A drone is switched on through its lid, and the key itself sits on a circuit board underneath. We need the piece that a finger presses.
- The lid is of PC-ABS, 1.6 mm thick, with a round hole of 12.4 mm.
- The key's top lies 6.4 mm below the lid's underside, on the hole's axis.
- The key must not be touched at rest, yet it must work with a short press, also in gloves.
- Rain and dust must stay out, in sun and frost. The drone is rated IP45, which covers water jets but only solids of 1 mm and more; the button must stop dust as well.
- There is free room of 10 mm radius round the axis under the lid.
- 20,000 a year.

Button and seal can be one piece if it is rubber. EPDM stands sun, frost and rain, and a shut press mould forms this round shape without slides.

The plug is 12 mm across in the 12.4 mm hole and stands 1.5 mm above the lid, enough to find with a glove. Under the lid it widens into a flange 18 mm across and 1 mm thick, which is bonded to the underside and closes the hole. The bond belongs on the flange's outer part only, so that the inner part can bend. Each press pulls at this bond, and EPDM takes glue poorly: the flange needs a primer made for it, and the bond to the PC-ABS lid still has to be tested for peel.

A stem reaches 5.9 mm down, which leaves 0.5 mm to the key. A gap of 0.25 mm would be too little to rule out a touch at rest: the board may be 0.16 mm too thick and the moulded stem about 0.2 mm too long, and the glue lowers the button by some 0.1 mm, 0.46 mm together. A press can take about 1.4 mm (0.86 mm of gap at worst, 0.25 mm in the key and some 0.3 mm of squeeze in the stem), which is why the plug stands 1.5 mm above the lid: from 0.8 mm, a gloved finger would have to follow it 0.6 mm into the hole. The stem tapers from 4 to 3.6 mm so that it leaves the mould. How hard the button is to press depends on the rubber's hardness and the width of the bond, and still has to be tested.

The part in CadQuery (millimetres):

```python
"""Power button."""

import cadquery as cq

PCB = 1.6
TOP_Z = 420
COVER_WALL = 1.6
BUTTON_D, KEY_H = 12, 5  # the height of a TL3305B switch
TOP_BOARD_Z = 405.4

reach = TOP_Z - COVER_WALL - TOP_BOARD_Z - PCB - KEY_H - 0.5  # board, stem and bond can use up 0.46 of this gap
top = COVER_WALL + 1.5  # a press can take 1.4

result = (
    cq.Workplane("XZ")
    .polyline(
        [
            (0, -reach),
            (1.8, -reach),
            (2, -1),
            (BUTTON_D / 2 + 3, -1),
            (BUTTON_D / 2 + 3, 0),
            (BUTTON_D / 2, 0),
            (BUTTON_D / 2 - 0.2, top),
            (0, top),
        ]
    )
    .close()
    .revolve(360, (0, 0, 0), (0, 1, 0))
    .faces(">Z")
    .edges()
    .fillet(0.6)
)
```
